Three of these swing together in an air gripper to hold turned parts, 1,500 a year in all, at two million cycles each a year in a dry shop. Taking the axis of its 5 mm pivot pin as datum, the jaw works in a slot 10 mm wide whose floor is 5.5 mm inward, and the body's front face is 17.5 mm ahead; beyond that it carries a fingertip on two M4 screws 9.5 mm apart, and it may reach 45 mm ahead. It is driven through a 6 mm wide opening by a grooved rod head, the groove being 4 mm wide, centred 13 mm behind the pivot and open from 10.75 to 16 mm inward, where a 4 mm neck begins; the head moves 0.6 mm back to close and 2.4 mm forward to open, normally pushes with 70 N and at worst with 266 N, and must give 12 degrees of swing and 15 N at the tip.

Tail and pivot see sliding wear, so I use 42CrMo4: milled, hardened at tail and pivot, then ground on the flanks and in the bore, and oiled.

The tail is a 3.9 mm round, 12 mm inward of the pivot. Three millimetres of rod travel turn the jaw 13.4 degrees. With the tip at 38 mm and the arm at its shortest, 11.3 mm, 70 N gives 21 N before friction. The round is blunted at its nose, because a full one would touch the rod's neck when the jaw is open.

A 3 mm radius forms the throat between tail and lever. It bends most where it is 2.6 mm thick and 5 mm wide: 266 × 4.5 / 5.6 = 214 MPa.

The lever is 10 mm deep and 9.95 mm wide, for 0.05 mm of play. Its inner heel is cut back 1.5 mm; a full corner would strike the slot's floor on opening. The finger thins to 6.5 mm and has both M4 threads right through.

The model, in build123d:

```python
"""Jaw. Origin: the middle of the pivot; X outward, Z toward the tip."""

import math
from build123d import *

LEAD = 0.3  # lead-in of seats and holes
SLOT_W = 10
PIVOT_R, PIVOT_S = 18, 26.5
PIN_D = 5
JAW_PLAY, PIVOT_PLAY = 0.05, 0.03
JAW_W = SLOT_W - JAW_PLAY
JAW_R = 18.7  # middle of lever and finger
LEVER_T, FINGER_T = 10, 6.5
HEEL_S, STEP_S, TIP_S = 16.7, 46, 64.5
FLANK_CHAMFER, END_CHAMFER, STEP_FILLET = 0.7, 0.6, 0.5
FINGER_HOLE_D, FINGER_HOLE_S, FINGER_HOLE_PITCH, FINGER_SINK_D = 4, 50.3, 9.5, 4.6
HEEL_RELIEF, HEEL_RELIEF_L = 1.5, 4.5  # clears the slot's floor when open
TAIL_R, TAIL_S, TAIL_W, TAIL_PLAY, NOSE_ANGLE = 6, 13.5, 5, 0.1, 125
TAIL_BACK_ANGLE, TAIL_FRONT_ANGLE, THROAT_ANGLE, THROAT_R = 20, 35, 65, 3
GROOVE_W = 4


def polar(r, angle):
    return r * math.cos(math.radians(angle)), r * math.sin(math.radians(angle))


LEVER_IN, LEVER_OUT = (JAW_R - PIVOT_R + side * LEVER_T / 2 for side in (-1, 1))
FINGER_IN, FINGER_OUT = (JAW_R - PIVOT_R + side * FINGER_T / 2 for side in (-1, 1))
HEEL, STEP, TIP = (s - PIVOT_S for s in (HEEL_S, STEP_S, TIP_S))
FINGER_HOLES = [FINGER_HOLE_S - PIVOT_S + k * FINGER_HOLE_PITCH for k in range(2)]
TAIL_CENTRE = Vector(TAIL_R - PIVOT_R, TAIL_S - PIVOT_S)
TAIL_D = GROOVE_W - TAIL_PLAY


def lever_outline():
    with BuildSketch() as outline:
        Polygon((LEVER_IN + HEEL_RELIEF, HEEL), (LEVER_OUT, HEEL), (LEVER_OUT, STEP), (FINGER_OUT, STEP),
                (FINGER_OUT, TIP), (FINGER_IN, TIP), (FINGER_IN, STEP), (LEVER_IN, STEP),
                (LEVER_IN, HEEL + HEEL_RELIEF_L), align=None)
        step = outline.vertices().group_by(Axis.Y)[-2].sort_by(Axis.X)
        chamfer([step[0], step[-1], *outline.vertices().group_by(Axis.Y)[-1]], END_CHAMFER)
        roots = [outline.vertices().sort_by_distance((x, STEP))[0] for x in (FINGER_IN, FINGER_OUT)]
        fillet(roots, STEP_FILLET)
    return outline.sketch


def tail_corners():
    """From the lever's inner face down the throat, round the rounded end and back to the heel."""
    def way(angle):
        return Vector(polar(1, angle))
    crown = TAIL_CENTRE + way(THROAT_ANGLE) * TAIL_D / 2
    throat = crown + (way(THROAT_ANGLE) + way(TAIL_FRONT_ANGLE - 90)) * THROAT_R
    root_turn = (way(0) - way(TAIL_FRONT_ANGLE - 90)) * THROAT_R
    root = throat + way(TAIL_FRONT_ANGLE) * (LEVER_IN - root_turn.X - throat.X) / way(TAIL_FRONT_ANGLE).X
    back = TAIL_CENTRE + way(TAIL_BACK_ANGLE - 90) * TAIL_D / 2
    heel = back + way(TAIL_BACK_ANGLE) * (HEEL - back.Y) / way(TAIL_BACK_ANGLE).Y
    nose, chin = (TAIL_CENTRE + way(side * NOSE_ANGLE) * TAIL_D / 2 for side in (1, -1))
    return root + root_turn, root, throat, crown, nose, chin, back, heel


lever = lever_outline()
face, root, throat, crown, nose, chin, back, heel = tail_corners()
with BuildPart() as jaw:
    with BuildSketch(Plane.XZ):
        add(lever)
    extrude(amount=JAW_W / 2, both=True)
    flanks = jaw.faces().filter_by(Axis.Y)
    chamfer(flanks.edges(), FLANK_CHAMFER)
    # Tail, rounded for the rod's groove and blunted to clear its neck
    with BuildSketch(Plane.XZ):
        with BuildLine():
            RadiusArc(face, root, THROAT_R)
            Line(root, throat)
            RadiusArc(throat, crown, THROAT_R)
            RadiusArc(crown, nose, -TAIL_D / 2)
            Line(nose, chin)
            RadiusArc(chin, back, -TAIL_D / 2)
            Polyline(back, heel, (heel.X, 0), (LEVER_IN, 0), face)
        make_face()
    extrude(amount=TAIL_W / 2, both=True)
    bore = (PIN_D + PIVOT_PLAY) / 2
    with Locations(*[Plane((0, side * JAW_W / 2, 0), z_dir=(0, side, 0)) for side in (-1, 1)]):
        CounterSinkHole(bore, bore + LEAD, counter_sink_angle=90)
    # M4 threads for the user's fingertips
    with Locations(*[Plane((x, 0, z), z_dir=(side, 0, 0))
                     for z in FINGER_HOLES for x, side in ((FINGER_IN, -1), (FINGER_OUT, 1))]):
        CounterSinkHole(FINGER_HOLE_D / 2, FINGER_SINK_D / 2, counter_sink_angle=90)

result = jaw.part
```
